- Seals and holds a servo's lead where it leaves the plastic housing.
- Hole: a closed oblong, 5.3 x 2.3 mm, through an end wall 2 mm thick. Datum: its centre at the outer face.
- Lead: three separate insulated wires, each 1.25 mm.
- A circuit board's edge stands 4 mm inward of the datum.
- Inside, the housing's floor lies 1.25 mm below the datum.
- Outside, at most 2.5 mm may stand proud, as the servo tilts into a tray.
- The piece goes in from the inside. Tugs on the lead must not pull it out.
- Splashed water, fuel residue, dust, vibration.
- 10,000 a year.

Fuel residue points to NBR, moulded round three pins that leave the wire holes.

The body is 5.4 x 2.4 mm in a hole of 5.3 x 2.3, so it is squeezed by 0.1 mm all over the 2 mm wall. With the wires in, that squeezes the rubber between wire and wall by 16%, from 0.625 to 0.525 mm. Rubber hardly compresses, and the body's 8.6 mm² is 17% more than the 7.4 mm² that the wires leave free, so it grows about 0.3 mm longer in the hole; there is room for that at either end. A squeeze of 0.4 mm would be too much: the body would have 10.7 mm² of rubber, 45% more than the free section. Each wire has its own hole, 1.15 mm for a 1.25 mm wire, which seals and grips it. One common hole would leave gaps between the round wires. At 1.5 mm pitch, 0.35 mm of rubber stands between the holes.

A flange of 6.2 x 3.3 mm and 0.8 mm thick lies against the inside of the wall and takes a pull on the lead. It ends 2.8 mm inward, short of the board. It reaches 2.1 mm above the hole's centre but only 1.2 mm below, where it clears the floor by 0.05 mm.

Outside, a boot 1.8 mm long supports the wires where they bend. It starts at 5.7 x 2.7 mm, 0.3 mm larger than the body, as a bead that keeps the grommet from slipping back, and tapers by 8° to ease it through from inside: its tip is 5.2 x 2.2 mm and enters the hole. A boot that started at 6.1 x 3.1 mm would still be 5.6 x 2.6 mm at the tip, 0.3 mm larger than the hole. Its bead would also be nearly as large as the flange, so a pull little harder than the push that fits the grommet could draw the flange through. The bead is only 0.4 mm larger than the hole, and the flange 0.9 mm wider and 1 mm higher.

The model, in CadQuery:

```python
"""Grommet."""

import cadquery as cq

WIRE_HOLE = 1.15
WIRE_Y = (-1.5, 0, 1.5)
EXIT_W, EXIT_H, EXIT_WALL = 5.3, 2.3, 2  # the hole's width and height, and the thickness of its wall
GROMMET_FLANGE, GROMMET_FLANGE_W, GROMMET_FLANGE_H, GROMMET_BEAD, GROMMET_BOOT, GROMMET_SQUEEZE = 0.8, 6.2, 3.3, 0.3, 1.8, 0.1


def lead_exit(x, z, grow=0):
    """The oblong of the lead's hole, across x."""
    return cq.Workplane("YZ", origin=(x, 0, z)).slot2D(EXIT_W + grow, EXIT_H + grow)


def wire_ways():
    """Three holes in the grommet, which seal and grip the lead's wires."""
    return cq.Workplane("YZ").pushPoints([(y, 0) for y in WIRE_Y]).circle(WIRE_HOLE / 2)


flange = cq.Workplane(
    "XY", origin=(-EXIT_WALL - GROMMET_FLANGE, 0, -(EXIT_H + GROMMET_SQUEEZE) / 2)
).box(GROMMET_FLANGE, GROMMET_FLANGE_W, GROMMET_FLANGE_H, centered=(False, True, False))

grommet = (
    lead_exit(0, 0, GROMMET_SQUEEZE)
    .extrude(-EXIT_WALL)
    .union(flange)
    .union(lead_exit(0, 0, GROMMET_SQUEEZE + GROMMET_BEAD).extrude(GROMMET_BOOT, taper=8))
    .cut(wire_ways().extrude(EXIT_WALL + GROMMET_BOOT, both=True))
)

result = grommet
```
